- Needed: 180 a year, to hang an optical read head under the carriage of a linear stage. The head's gap to its scale and its yaw are set at assembly.
- Datum: X along the travel from the head's middle, Y from the stage's centre line, Z up from its underside.
- Carriage: underside at Z 42, with 4.5 mm holes for M3 screws at X ±11, Y 16.5.
- Read head: top at Z 27.25, with 2.7 mm holes at X ±9, Y 20. Its 3.3 mm cable rises at X 0, Y 21, into a 12 mm wide window in the carriage.
- Room: the bracket passes dampers that reach out to Y 12 and a magnet track that fills everything up to Y 16.5 and Z 31. A ball block starts at Y 24.
- Load: the 10 g head, when the unloaded carriage is stopped from 3 m/s within 8 mm.

Space decides this part, not load. The hardest stop gives 3² / (2 × 0.008) = 560 m/s², which is 5.6 N on a 10 g head. A small block milled from 6061-T6 and anodised black carries that easily.

Its body is 10 mm deep, from Y 13 to 23, which leaves 1 mm to the dampers and 1 mm to the ball block. The M3 screws can shift 0.75 mm in the carriage's holes to set gap and yaw, so the bracket still clears both at the end of its adjustment.

The body stops at Z 32, 1 mm above the magnet track. Only its front 5.5 mm goes on down to the head, 1 mm beside the track. A 12 mm notch splits this front into two legs 8 mm wide, and the cable rises between them. Each leg has an M2.5 thread for the head; the M3 threads for the carriage are in the body.

The part in CadQuery (millimetres):

```python
"""Read head bracket. Hangs the read head between damper and ball block; its cable rises between the two legs"""

import cadquery as cq

CUTTER_R = 3.5
TROUGH_Y = 30
LEDGE_Z = 29
BLOCK_H = 13
SCALE_Z = 20.5
HEAD_H = 13.5
HEAD_TOP = SCALE_Z + HEAD_H / 2
HEAD_SCREW_PITCH, HEAD_SCREW_Y = 18, 20
BRACKET_L, BRACKET_T, BRACKET_Y = 28, 10, (13, 23)
BRACKET_LEG_Y, BRACKET_SCREW_Y, BRACKET_SCREW_PITCH = 17.5, 16.5, 22
BODY_Z = LEDGE_Z + BLOCK_H
HEAD_WINDOW_L = 12
PITCH = {2.5: 0.45, 3: 0.5, 4: 0.7, 5: 0.8, 6: 1, 10: 1, 12: 1, 17: 1}
UP = 1
DOWN = -1


def span(size, middle=0):
    return middle - size / 2, middle + size / 2


def tap(body, way, points, d, depth):
    """Blind threads, drilled three pitches deeper."""
    core, drilled = (d - PITCH[d]) / 2, depth + 3 * PITCH[d]
    outline = [(0, 0), (d / 2, 0), (d / 2, -depth), (core, -depth), (core, -drilled), (0, -drilled - 0.6 * core)]
    drill = (
        cq.Workplane("XZ")
        .polyline([(r, way * z) for r, z in outline])
        .close()
        .revolve(360, (0, 0), (0, 1))
    )
    for point in points:
        body = body.cut(drill.translate(point))
    return body


(back, front), under = BRACKET_Y, BODY_Z - BRACKET_T
part = (
    cq.Workplane("YZ")
    .polyline([(back, BODY_Z), (back, under), (BRACKET_LEG_Y, under), (BRACKET_LEG_Y, HEAD_TOP), (front, HEAD_TOP), (front, BODY_Z)])
    .close()
    .extrude(BRACKET_L / 2, both=True)
)

window = (
    cq.Workplane("XY", origin=(0, (BRACKET_SCREW_Y + TROUGH_Y) / 2, HEAD_TOP))
    .rect(HEAD_WINDOW_L, TROUGH_Y - BRACKET_SCREW_Y)
    .extrude(BODY_Z - HEAD_TOP)
    .edges("|Z")
    .fillet(CUTTER_R)
)
part = part.cut(window)

part = tap(part, UP, [(x, BRACKET_SCREW_Y, BODY_Z) for x in span(BRACKET_SCREW_PITCH)], 3, 6)
part = tap(part, DOWN, [(x, HEAD_SCREW_Y, HEAD_TOP) for x in span(HEAD_SCREW_PITCH)], 2.5, 7.5)

result = part
```
